This is the top cover of an arch that stands behind the seat of a self-driving pod; positions are x forward from the rear axle, y from the centre line and z from the floor. It continues two hollow legs that end at z = 1,529, y = ±230, x = -242 to -63 and are 31 mm thick, rises to a crest at z = 1,657, and goes on from above over a 22 mm tube whose middle runs 15.5 mm under the outer line, at x = -150 on the crest and -160 at the legs, while a separate liner closes the underside. Behind the tube at each leg a pad of 25 mm square steel tube is welded on; it reaches past the seam to z = 1,554, and the cover is bonded to its outer face. On the crest stands a 100 mm lidar at x = -150, on a 98 mm plate whose top is at z = 1,665, and a red lens, 19 wide and 5 thick, with a 2.5 mm light strip and its cable behind it, must show to the rear; 20 a year.

At 20 a year a mould for a curved cover with a stepped light pocket would never pay, so it is printed in PA12 powder and painted.

The wall is 3 mm and the underside is open, which lets the cover drop straight over the tube and leaves the liner to close it. A 0.6 mm seam parts it from each leg. The long edges are chamfered, 7 mm at the rear and 20 mm at the front.

The lens pocket is 4 mm deep with 0.3 mm of play, so the 5 mm lens stands 1 mm proud. A narrower pocket behind it, 3 mm deep, takes the strip and leaves a ledge for the lens to be bonded to. The wall is thickened here to keep 2 mm behind the strip, and a 7 mm hole lets the cable through.

A 104 mm hole in the crest passes the lidar, which is on its plate before the cover goes on, with 2 mm all round, and the plate with 3 mm.

CAD program (CadQuery, mm):

```python
"""Rear crown. The result is turned 50 degrees about the brief's x axis, as it lies in the powder bed."""

import math
import cadquery as cq

SKIN = 3
SEAM = 0.6
BODY_Y = 385
ARCH_T = 31
REAR = dict(front=[(BODY_Y, 1075, 300), (190, 1647, 115), (0, 1660, 1400)],
            crown=[(-248, 1480), (-62, 1480), (-66, 1680), (-229, 1680)], chamfers=(7, 20), seam=1529, lead=(204, 1552))
LENS_FROM, LENS_TO, LENS_T, STRIP_T = 8, 27, 5, 3
LIDAR_X = -150
LIDAR_D = 100
HOOP_D = 22
HOOP_CROWN_R = 1100
NESTING = 50


def rounded(before, corner, after):
    """The three points of a corner's arc."""
    spot, radius = cq.Vector(*corner[:2]), corner[2]
    a = (spot - cq.Vector(*before[:2])).normalized()
    b = (cq.Vector(*after[:2]) - spot).normalized()
    half = a.getAngle(b) / 2
    run = radius * math.tan(half)
    return spot - a * run, spot + (b - a).normalized() * (radius / math.cos(half) - radius), spot + b * run


def arch_body(inset=0):
    """The outer front view, moved inward and extruded along x."""
    half = [(BODY_Y, 0), *REAR["front"]]
    line = half + [(-p[0], *p[1:]) for p in half[-2::-1]]
    profile = cq.Workplane("YZ", origin=(-400, 0, 0)).moveTo(*line[0])
    for before, corner, after in zip(line, line[1:], line[2:]):
        start, middle, end = rounded(before, corner, after)
        profile = profile.lineTo(start.x, start.y).threePointArc((middle.x, middle.y), (end.x, end.y))
    profile = profile.lineTo(*line[-1]).close()
    if inset:
        profile = profile.offset2D(-inset)
    return profile.extrude(1600)


def above(z):
    """A block that holds all of the crown above a height."""
    return cq.Workplane("XY", origin=(0, 0, z)).box(1000, 1000, 200, centered=(True, True, False))


def crown_body(wall=0):
    profile = cq.Workplane("XZ").polyline(REAR["crown"]).close()
    if wall:
        profile = profile.offset2D(-wall)
    body = profile.extrude(300, both=True).intersect(arch_body(wall))
    for size, side in zip(REAR["chamfers"], ("<X", ">X")):
        body = body.faces(side).edges("not <Z").chamfer(size - wall * (2 - math.sqrt(2)))
    return body


# The crown's face that carries the light: x to the side, y up, z out of the face
(x0, z0), (x1, z1) = REAR["crown"][0], REAR["crown"][3]
light_face = cq.Plane(origin=(x0, 0, z0), xDir=(0, -1, 0), normal=(z0 - z1, 0, x1 - x0))
out = light_face.zDir


def light_band(inset, start, end):
    """The arched band of a crown light, between two depths under the face."""
    shadow = (
        arch_body(LENS_FROM + inset)
        .cut(arch_body(LENS_TO - inset))
        .intersect(above(REAR["seam"] + 6 + inset))
        .intersect(cq.Workplane(light_face).rect(1000, 1000).extrude(-500))
    )
    sketch = shadow.faces("<X").val().translate(out * -start)
    return cq.Workplane(obj=cq.Solid.extrudeLinear(sketch, out * (start - end)))


depth = LENS_T + STRIP_T - 1

# Where the crown light's lead leaves the back of its strip
lead_y, lead_z = REAR["lead"]
light_lead = cq.Vector(x0 + (lead_z - z0) * (x1 - x0) / (z1 - z0), -lead_y, lead_z) - out * depth

# The lidar stands over the top of the hoop, which runs midway between the arch's skins
(corner_y, corner_z, _), (_, apex_z, _) = REAR["front"][1:]
secant = math.hypot(corner_y, apex_z - corner_z) / corner_y
hoop_top = apex_z - ARCH_T / 2 * secant - HOOP_CROWN_R * (secant - 1)
LIDAR_Z = hoop_top + HOOP_D / 2 + 12

part = (
    crown_body()
    .cut(crown_body(SKIN).cut(light_band(-2, 1, depth + 2)))
    .cut(arch_body(ARCH_T))
    .intersect(above(REAR["seam"] + SEAM))
    .cut(light_band(-0.3, -2, LENS_T - 1))
    .cut(light_band(3.5, 0, depth))
    .cut(cq.Workplane(cq.Plane(origin=light_lead, xDir=(0, 1, 0), normal=out * -1)).circle(7 / 2).extrude(6))
    .cut(cq.Workplane("XY", origin=(LIDAR_X, 0, LIDAR_Z)).circle((LIDAR_D + 4) / 2).extrude(-16))
)

result = part.rotate((0, 0, 0), (1, 0, 0), NESTING)
```
